- The pivot of a small switch lever inside a foot pedal; the lever swings 12° and must never bind.
- Datum: outer face of the bracket's near ear. The bracket is 18 mm over its two ears, each 0.8 mm thick.
- Holes in the bracket: 2.1 mm in the near ear, 1.6 mm in the far one.
- Between them sits the lever, 15.6 mm wide, with two 2.1 mm holes.
- Fitted from the near side after the lever is in place, and then permanent.
- Closing it must not squeeze the thin ears onto the lever.
- Load about 7 N at worst, 100,000 swings, damp air.
- 20,000 a year.

Setting a plain rivet would pull the two ears together and pinch the lever. This one has a shoulder instead. Its 2.0 mm body runs 17.5 mm from the head to a step that rests on the inside of the far ear, and only a 1.5 mm tenon goes through. The step takes the setting force, and the head stays 0.3 mm clear of the near ear.

The body has 0.1 mm of play in its 2.1 mm holes, enough to swing freely without wasting much of the switch's short travel. At 7 N strength is no concern.

It is cold headed from C10C steel with a head 3.5 mm across and 1 mm high, and zinc plated. After fitting, the tenon is formed into a 2.4 mm head on a radial riveter, because one straight blow could upset the long shank. The model shows the rivet as set. It is supplied with a plain tenon 2.2 mm long: 0.8 mm passes through the ear, and the other 1.4 mm fills the 1.6 mm hole and forms the head, 0.5 mm high.

The model, in FreeCAD:

```python
"""Rivet, as set. Origin under the head, 0.3 mm outside the near ear's outer face; the shank points to -Z, toward the far ear."""

import FreeCAD as App
import Part
from FreeCAD import Vector

SHEET = 0.8
BRACKET_W = 18
RIVET_D = 2
RIVET_HEAD = (3.5, 1)
RIVET_PLAY = 0.3
TENON_D = 1.5
TENON_HEAD = (2.4, 0.5)
SHOULDER_Z = SHEET - BRACKET_W - RIVET_PLAY


def rivet_blank(tenon):
    head = Part.makeCylinder(RIVET_HEAD[0] / 2, RIVET_HEAD[1])
    top_edges = [e for e in head.Edges if e.BoundBox.ZMin > RIVET_HEAD[1] / 2]
    head = head.makeFillet(RIVET_HEAD[1] / 2, top_edges)
    # its shoulder takes the setting blow, so the ears can't close on the lever
    shank = Part.makeCylinder(RIVET_D / 2, -SHOULDER_Z, Vector(0, 0, SHOULDER_Z))
    tenon_pin = Part.makeCylinder(TENON_D / 2, tenon, Vector(0, 0, SHOULDER_Z - tenon))
    return head.fuse(shank).fuse(tenon_pin)


tenon_head = Part.makeCylinder(
    TENON_HEAD[0] / 2,
    TENON_HEAD[1],
    Vector(0, 0, SHOULDER_Z - SHEET - TENON_HEAD[1]),
)

result = rivet_blank(SHEET).fuse(tenon_head)
Part.show(result)
```
